Design the member that ties the left and right sides of a small outdoor robot's frame together; one design serves seven places, so fourteen are needed a year. It stands between two side members whose facing sides are 450 mm apart. These are 30 mm high, or at two of the places upright and 30 mm wide, and each has a slot along its middle, 8.2 mm wide between lips 2.1 mm thick, with a 6 mm hole opposite through which a key can reach. Plates and brackets lie across the joints and must sit flush, and their places along the member aren't fixed. When two people lift the robot, one may hold it by the middle of this member with 250 N.

Flush joints and brackets at any place both point to 30 × 30 mm slotted profile in 6063-T6. Sawn to 450 mm, it fills the gap between the side members, so the saw cut sets the frame's width and squareness.

The joint needs no bracket. The profile's 6.8 mm core is the tapping size for M8, and I thread both ends 22 mm deep. An M8 × 20 screw in each end keeps its head behind the side member's lips and has about 18 mm of thread in the core. The rail slides in sideways with its screws already fitted, and a key through the 6 mm hole tightens them.

Lifted in the middle, the rail bears 250 × 450 / 4 = 28 N m. That is 17 MPa at a section modulus of about 1,690 mm³, and it bends by about 0.3 mm. No cross holes are drilled, since all fittings use the slots.

The model, in OpenSCAD:

```openscad
// Cross rail.

$fn = 96;

BAR = 30;  // light slotted profile 30 x 30, slot 8
SLOT = 8.2;
LIP = 2.1;
CORE = 6.8;
CORE_D = 11.6;
CORNER_VOID = 4.4;
GROOVE = [
    [SLOT / 2, BAR / 2 + 1],
    [SLOT / 2, BAR / 2 - LIP],
    [8.25, BAR / 2 - LIP],
    [8.25, 9.3],
    [3, 4.05]
];
END_THREAD = 22;  // M8 in the core
WIDTH = 510;
length = WIDTH - 2 * BAR;
eps = 0.01;

module rounded_square(size, r) {
    offset(r = r) square(size - 2 * r, center = true);
}

module groove() {
    polygon(concat(
        [for (p = GROOVE) [-p[0], p[1]]],
        [for (i = [len(GROOVE) - 1 : -1 : 0]) GROOVE[i]]
    ));
}

module profile_section() {
    difference() {
        union() {
            difference() {
                rounded_square(BAR, 1.5);
                for (a = [0 : 90 : 270])
                    rotate(a) groove();
            }
            circle(d = CORE_D);
        }
        circle(d = CORE);
        for (x = [-1, 1], y = [-1, 1])
            translate([x, y] * (BAR - 6.8) / 2)
                rounded_square(CORNER_VOID, 1);
    }
}

difference() {
    linear_extrude(height = length) profile_section();
    for (z = [-eps, length - END_THREAD])
        translate([0, 0, z])
            cylinder(d = 8, h = END_THREAD + eps);
}
```
